Covers and an equipment deck on a foam aircraft are held by small screws that are undone for service. Foam holds no thread, so each screw needs an anchor.

- Seat in the foam, measured from its surface: a blind hole 5.7 mm in diameter and 9.3 mm deep, with a counterbore 8.2 mm in diameter and 1.2 mm deep.
- Screw: 2 mm thread-forming, entering by 7 to 7.4 mm along the axis.
- The top must lie flush, as the held part rests on it.
- Pull: 3 N, a quarter of a 0.4 kg equipment deck at 3 g. Two of the anchors instead hold a parachute line's break thread, whose strength is still to be chosen.
- The screw is removed and refitted many times.
- Fourteen go into each aircraft: 42,000 a year.

At 42,000 a year a tiny injection moulding is the obvious form. ABS takes thread-forming screws and bonds to foam with common glues.

The pin is 5.6 mm in diameter and narrows by 0.6° a side, which frees it from the mould and leaves room for glue. An 8 mm flange, 1.2 mm thick, fills the counterbore, sits flush and stops the stud from being pushed in.

The 1.6 mm pilot hole runs right through the 9 mm length, so the longest screw still has 1.6 mm of stud beyond its tip. About 2 mm of plastic surrounds the hole near the flange, enough not to split as the thread forms.

Some 135 mm² of the pin's side is glued. Three newtons make 0.02 MPa there, little even for foam. The break thread must part before this bond does, which a pull test has to show.

CAD program (FreeCAD, mm):

```python
"""Stud."""

import math
import FreeCAD as App
import Part
from FreeCAD import Vector

FINE_DRAFT = 0.6
PILOT = 1.6
STUD_D, STUD_LENGTH, STUD_FLANGE = 5.6, 9, (8, 1.2)


def slope(degrees):
    return math.tan(math.radians(degrees))


def rod(start, end, d, draft=0):
    """A cylinder, or a cone that narrows from its start by the draft."""
    way = end - start
    if draft:
        return Part.makeCone(d / 2, d / 2 - way.Length * slope(draft), way.Length, start, way)
    return Part.makeCylinder(d / 2, way.Length, start, way)


stud = rod(Vector(0, 0, 0), Vector(0, 0, -STUD_FLANGE[1]), STUD_FLANGE[0])
stud = stud.fuse(rod(Vector(0, 0, -STUD_FLANGE[1]), Vector(0, 0, -STUD_LENGTH), STUD_D, FINE_DRAFT))
stud = stud.cut(rod(Vector(0, 0, 1), Vector(0, 0, -STUD_LENGTH - 1), PILOT))

result = stud.removeSplitter()
Part.show(result)
```
